A 15 kg refrigeration compressor floats on three rubber grommets. Each is held down by an M6 bolt, which must be tightened fully without squashing the rubber. This part takes the bolt's force. Measured from the bed's upper face, in mm:

- Bed: soft steel sheet with a hole of 8.7 for the bolt's nut
- Grommet: 27 high; bore 12 for the lowest 2, then 14
- Washer on top: 22 outside, 6.6 bore
- Bolt clamps with about 6.5 kN
- The compressor shakes at 47.5 Hz and must move freely by about 1 mm; in transport it may strike the stop
- Spray reaches it
- 6,000 a year

The sleeve has to be longer than the rubber, or the washer would clamp it and carry the shaking into the case. At 28 mm it leaves 1 mm under the washer.

Outside it is 12 mm. The grommet's foot centres on that, and higher up there is 1 mm of play all round. The bore of 7 mm passes the M6 bolt.

That makes a wall of 2.5 mm and a section of 75 mm², so 6.5 kN gives 87 MPa, well within mild steel. The seat is worse: over the 8.7 mm hole only 54 mm² bears on the bed, at about 120 MPa. With 11 mm outside it would be over 180 MPa; the soft sheet could dent, and the bolt would lose tension.

It is sawn from steel tube, deburred so that it doesn't cut the rubber, and zinc plated against the spray.

The part in build123d (millimetres):

```python
"""Foot sleeve."""

from build123d import *

CUSHION_H = 27
CUSHION_PLAY = 1
SLEEVE_D, SLEEVE_WALL, SLEEVE_H = 12, 2.5, CUSHION_H + CUSHION_PLAY


def turned(*outline):
    """A round piece about z, from the (radius, z) corners of its section."""
    with BuildPart() as part:
        with BuildSketch(Plane.XZ):
            Polygon(*outline, align=None)
        revolve(axis=Axis.Z)
    return part.part


outside = SLEEVE_D
bore = SLEEVE_D - 2 * SLEEVE_WALL
length = SLEEVE_H
z = 0

result = turned((bore / 2, z), (outside / 2, z), (outside / 2, z + length), (bore / 2, z + length))
```
